A strut behind a prosthetic knee is locked by a nut that runs up this screw. The nut must travel 31 mm in under 0.5 s with the screw at up to 3,400 rpm, then hold 2.4 kN of downward thrust with the motor off.

From the underside of the lower bearing, in mm:
- bearings of 6 bore at 0 to 6 and 17 to 23;
- a gear of 6 bore between them, with its M3 set screw at 9;
- the nut's thread, 9 long, starts at 26.5 when down and at 57.8 when up; it will be tapped to suit yours;
- a bronze guide sleeve, 5.98 bore and 31 long, goes on the upper end from 69.

A rod with a 9 mm bore slides over sleeve and thread. At its lowest, the bore's blind end comes down to 102. The thrust must go down through the bearings' inner rings and the gear. Three screws a year, greased, indoors.

Speed and self-locking pull the lead in opposite directions. At 3,400 rpm a lead of 1.5 gives 85 mm/s, so 31 mm takes 0.37 s. On Tr8 the lead angle is 3.8 degrees, which holds as long as friction stays above about 0.065. A thread 8 across also passes inside the rod's 9 mm bore.

The screw is turned from 42CrMo4 against the tailstock. A collar 9.4 across and 1.5 long bears on the upper inner ring. From there the thrust passes through the gear to the lower bearing. Between collar and thread a 6 mm neck lets the threading tool run out; it sees 2,400 / 28.3 = 85 MPa.

The thread runs from 27 to 69, and so engages at least 8.5 of the nut's 9 at both ends of its travel. Above it a plain 6 mm stem takes the pressed sleeve and ends at 100, 2 short of the rod's blind end. A milled flat gives the gear's set screw its grip.

The model, in CadQuery:

```python
"""Lock screw. It stands upright, with the underside of the lower bearing at z = 13."""

from math import radians, tan
import cadquery as cq

B626 = (6, 19, 6)  # ISO 15: bore, outside, width
LEAD_IN = 0.4
CENTRE_D = 2.5
SMALL_FLAT = 2.5
SCREW_COLLAR = (9.4, 1.5)  # what bears on the upper bearing's inner ring: across, long
CASE_FLOOR = 19
CASE_TOP = 30
LOCK_SET_SCREW_Z = 3
LOCK_THREAD = 8
LOCK_THREAD_END = 82
LOCK_SCREW_END = 113
LOCK_STEM_D = 6


def shaft(*steps, lead=LEAD_IN):
    """A stepped round along z, steps as (diameter, from, to), with both ends chamfered."""
    line = [(d / 2, z) for d, z0, z1 in steps for z in (z0, z1)]
    (r0, z0), (r1, z1) = line[0], line[-1]
    profile = [(0, z0), (r0 - lead, z0), (r0, z0 + lead), *line[1:-1], (r1, z1 - lead), (r1 - lead, z1), (0, z1)]
    return cq.Workplane("XZ").polyline(profile).close().revolve(360, (0, 0, 0), (0, 1, 0))


def centre_hole(z):
    """For the lathe's tailstock, in the end that looks up."""
    profile = [(0, z - CENTRE_D / 2 / tan(radians(30))), (CENTRE_D / 2, z), (0, z)]
    return cq.Workplane("XZ").polyline(profile).close().revolve(360, (0, 0, 0), (0, 1, 0))


LOCK_BEARING_Z = CASE_FLOOR - B626[2]
LOCK_SHOULDER = CASE_TOP + B626[2]
LOCK_THREAD_START = LOCK_SHOULDER + SCREW_COLLAR[1] + 2.5
LOCK_FLAT_AT = [CASE_FLOOR + LOCK_SET_SCREW_Z + k for k in (-2.5, 2.5)]

collar = LOCK_SHOULDER + SCREW_COLLAR[1]
flat = cq.Workplane("XY", origin=(SMALL_FLAT, 0, LOCK_FLAT_AT[0])).box(
    5 - SMALL_FLAT, 10, LOCK_FLAT_AT[1] - LOCK_FLAT_AT[0], centered=(False, True, False)
)

result = (
    shaft(
        (B626[0], LOCK_BEARING_Z, LOCK_SHOULDER),
        (SCREW_COLLAR[0], LOCK_SHOULDER, collar),
        (LOCK_STEM_D, collar, LOCK_THREAD_START),
        (LOCK_THREAD, LOCK_THREAD_START, LOCK_THREAD_END),
        (LOCK_STEM_D, LOCK_THREAD_END, LOCK_SCREW_END),
    )
    .cut(centre_hole(LOCK_SCREW_END))
    .cut(flat)
)
```
